A 6.8 kg battery, 160 mm wide, 230 mm long and 90 mm high, rides in a robot that crosses sills, and something must stop it rattling upward under its hold-down strap. The strap is 50 mm wide, spans 162 mm and passes 2.8 mm over the battery's top, whose edges are rounded 4 mm; the battery slides out lengthwise under it for service, and the piece must stay behind on the strap. It works indoors and dry, once per robot, 200 a year.

The gap is small and the battery's height will scatter, so a soft piece suits better than a fitted one. I cut it from 4 mm foam sheet. In the 2.8 mm gap it is squeezed by 1.2 mm, or 30%, which keeps it pressing if the battery is slightly low.

It measures 140 × 46 mm. Across the strap that leaves 2 mm free on each side, so the foam doesn't stick out where the sliding battery could catch it. Along the strap it ends 10 mm short of each side of the battery, clear of the rounded edges. The corners are rounded 5 mm so that they don't peel.

It is glued to the strap, because the battery has to slide past it.

The model, in FreeCAD:

```python
"""Battery pad."""

import FreeCAD as App
import Part
from FreeCAD import Vector

BATTERY_PAD = (140, 46, 4)


def make_battery_pad():
    w, h, t = BATTERY_PAD
    pad = Part.makeBox(w, h, t, Vector(-w / 2, -h / 2, 0))
    corners = [
        e for e in pad.Edges
        if abs(e.Vertexes[0].Z - e.Vertexes[-1].Z) > t / 2
    ]
    return pad.makeFillet(5, corners)


result = make_battery_pad()
Part.show(result)
```
